- An arm of a motion platform's frame, under one end of a part-round projection shell. One is needed at each end, left and right.
- Datum: the shell's axis; distances run outward along the arm's centre line.
- Below: a hub plate out to 460, and a ring beam that crosses from 679 to 806. Both carry the arm.
- Above, 80 mm higher: the shell's floor, held by M6 screws at 1,400 and 2,050, 22 mm to one side of the centre line; to the other side at the other end.
- Cab: one M12 bolt on the centre line at 1,165. Its nut goes on from below.
- A seat's bearer lies across the top at about 770.
- The next arm, 80 wide, points straight out from the axis, 29 degrees further round, and starts at 300. This arm's centre line passes 44 mm from the axis, on the next arm's side.
- Load: 1.5 kN of shell at the outer screws, shaken.
- Eight a year.

The 80 mm between ring and shell floor sets the height, and an 80 × 80 × 5 box section fills it. Beyond the ring the arm is a cantilever: 1,500 × (2,050 − 806) / 32,900 = 57 MPa, with about 3.5 mm of sag. S355 is well within its strength, so stiffness decides the section.

The arm is sawn to 1,850, from 300 to 2,150. That leaves 160 mm to weld on the hub plate and about 30 mm to the next arm.

The top wall has four M6 threads, 22 mm either side of the centre line. Each end of the shell uses only two of them, but the same piece then fits left and right. For the cab there is a 13.5 hole in the top wall and a 28 hole below it, through which the nut and its socket pass.

CAD program (CadQuery, mm):

```python
"""Wing beam."""

import math
import cadquery as cq

JOIST = (80, 80, 5)
OUTRIGGER_R, SHELL_BOLT_R, SHELL_BOLT_SIDE = (300, 2150), (1400, 2050), 22
SEGMENTS = 7
SEGMENT = 29
NUT_ACCESS = 28
CAB_R = 1150
CLEAR = {3: 3.4, 4: 4.5, 5: 5.5, 6: 6.6, 8: 9, 12: 13.5, 16: 17.5, 20: 22}


def sin(a):
    return math.sin(math.radians(a))


def cos(a):
    return math.cos(math.radians(a))


def sawn(section, x0, x1):
    """A length of box section along x, its underside on z = 0."""
    w, h, wall = section
    axis = cq.Workplane("YZ", origin=(x0, 0, h / 2))
    outside = axis.rect(w, h).extrude(x1 - x0).edges("|X").fillet(2 * wall)
    inside = axis.rect(w - 2 * wall, h - 2 * wall).extrude(x1 - x0).edges("|X").fillet(wall)
    return outside.cut(inside)


RIB_ANGLES = [90 + SEGMENT * (k - SEGMENTS / 2) for k in range(SEGMENTS + 1)]
WING_A = -RIB_ANGLES[0]  # how far each end of the shell runs past a half circle, in degrees
WING_BEAM_IN = 2 * SHELL_BOLT_SIDE  # from the shell's axis to the arm's centre line; the arm's side then lies 4 in from the shell's end
WING_BOLT_R = (CAB_R - WING_BEAM_IN * sin(WING_A)) / cos(WING_A)
OUTRIGGER_TAPS = [(r, s * SHELL_BOLT_SIDE) for r in SHELL_BOLT_R for s in (-1, 1)]
cab_bolt = WING_BOLT_R

top = cq.Workplane("XY", origin=(0, 0, JOIST[1]))
underside = cq.Workplane("XY")

beam = (
    sawn(JOIST, *OUTRIGGER_R)
    .copyWorkplane(top)
    .pushPoints(OUTRIGGER_TAPS)
    .circle(6 / 2)
    .cutBlind(-JOIST[2])
    .copyWorkplane(top)
    .pushPoints([(cab_bolt, 0)])
    .circle(CLEAR[12] / 2)
    .cutBlind(-JOIST[2])
    .copyWorkplane(underside)
    .pushPoints([(cab_bolt, 0)])
    .circle(NUT_ACCESS / 2)
    .cutBlind(JOIST[2])
)

result = beam
```
